Cubes of 20 mm and 20 g are swept off a belt onto this floor and slide down it into two lanes. A dozen may rest on it at once, about 2.4 N. The slope is 30°. Take distances down the slope from the floor's upper edge, and across from the chute's centre.

Two printed cheeks stand with their inner faces 117 mm apart. Each is 4 mm thick and has a slot 3.2 mm high, from 12 mm down to its open lower end. An ear on each, 11 mm long and centred 48 mm down, has an M3 hole 66.9 mm from the centre and reaches 71.5 mm out. A 3 mm divider stands 2 mm right of centre, with tabs at 12–20 and 48–56 mm and an M3 screw from below at 34 mm. The floor may run 69.6 mm down before it passes the cheeks' ends. Fifty a year, indoors.

The cheeks' slots call for a flat plate, and cubes need a smooth face, so this is 3 mm acrylic straight from the laser. At 30° a cube starts by itself up to a friction of 0.58.

The upper 12 mm is 116.6 mm wide and fits between the cheeks. Below that the plate widens to 125 mm and fills their slots, so the cheeks carry both edges and the 2.4 N hardly bends it. The cheeks push on from the sides, and 0.2 mm is left at the slots' upper ends.

Two lugs, 12 mm long, reach out to the cheeks' ears with 3.3 mm holes and fix the floor with one screw each. The divider's tabs get slots with 0.2 mm of play, and its screw a plain hole between them, so it stands square and can be taken out.

The part in OpenSCAD (millimetres):

```openscad
// Chute floor.

$fn = 96;

T = 3;  // cast acrylic, from sheets gauged to within 0.15
PLAY = 0.2;  // tab in slot, and floor to each cheek
M3_FREE = 3.3;
CHUTE_HALF = 58.5;
CHUTE_DEEP = 62;
CHUTE_LIP = [1.7, 50];
CHUTE_SLOPE = 30;
CHEEK_T = 4;
CHEEK_EAR = 13;
CHEEK_SCREW = 8.4;
CHUTE_SLOT_S = 12;
CHUTE_LUG_S = 48;
DIVIDER_X = 2;
DIVIDER_TABS = [[12, 20], [48, 56]];
DIVIDER_SCREW = 34;

CHUTE_LUG = CHUTE_HALF + CHEEK_SCREW;

long = (CHUTE_DEEP - CHUTE_LIP[0] - 0.3) / cos(CHUTE_SLOPE);

module rect(x0, y0, x1, y1, r = 0) {
    if (r > 0)
        offset(r = r) rect(x0 + r, y0 + r, x1 - r, y1 - r);
    else
        translate([x0, y0]) square([x1 - x0, y1 - y0]);
}

module discs(d, points) {
    for (p = points)
        translate(p) circle(d = d);
}

// The slot for a tab of these sizes.
module mortise(x0, y0, x1, y1) {
    rect(x0 - PLAY / 2, y0 - PLAY / 2, x1 + PLAY / 2, y1 + PLAY / 2);
}

linear_extrude(height = T)
    difference() {
        union() {
            rect(PLAY - CHUTE_HALF, 0, CHUTE_HALF - PLAY, long);
            rect(-CHUTE_HALF - CHEEK_T, CHUTE_SLOT_S + PLAY, CHUTE_HALF + CHEEK_T, long);
            rect(-CHUTE_HALF - CHEEK_EAR, CHUTE_LUG_S - 6, CHUTE_HALF + CHEEK_EAR, CHUTE_LUG_S + 6, 2);
        }
        for (s = DIVIDER_TABS)
            mortise(DIVIDER_X - T / 2, s[0], DIVIDER_X + T / 2, s[1]);
        discs(M3_FREE, [[DIVIDER_X, DIVIDER_SCREW], [-CHUTE_LUG, CHUTE_LUG_S], [CHUTE_LUG, CHUTE_LUG_S]]);
    }
```
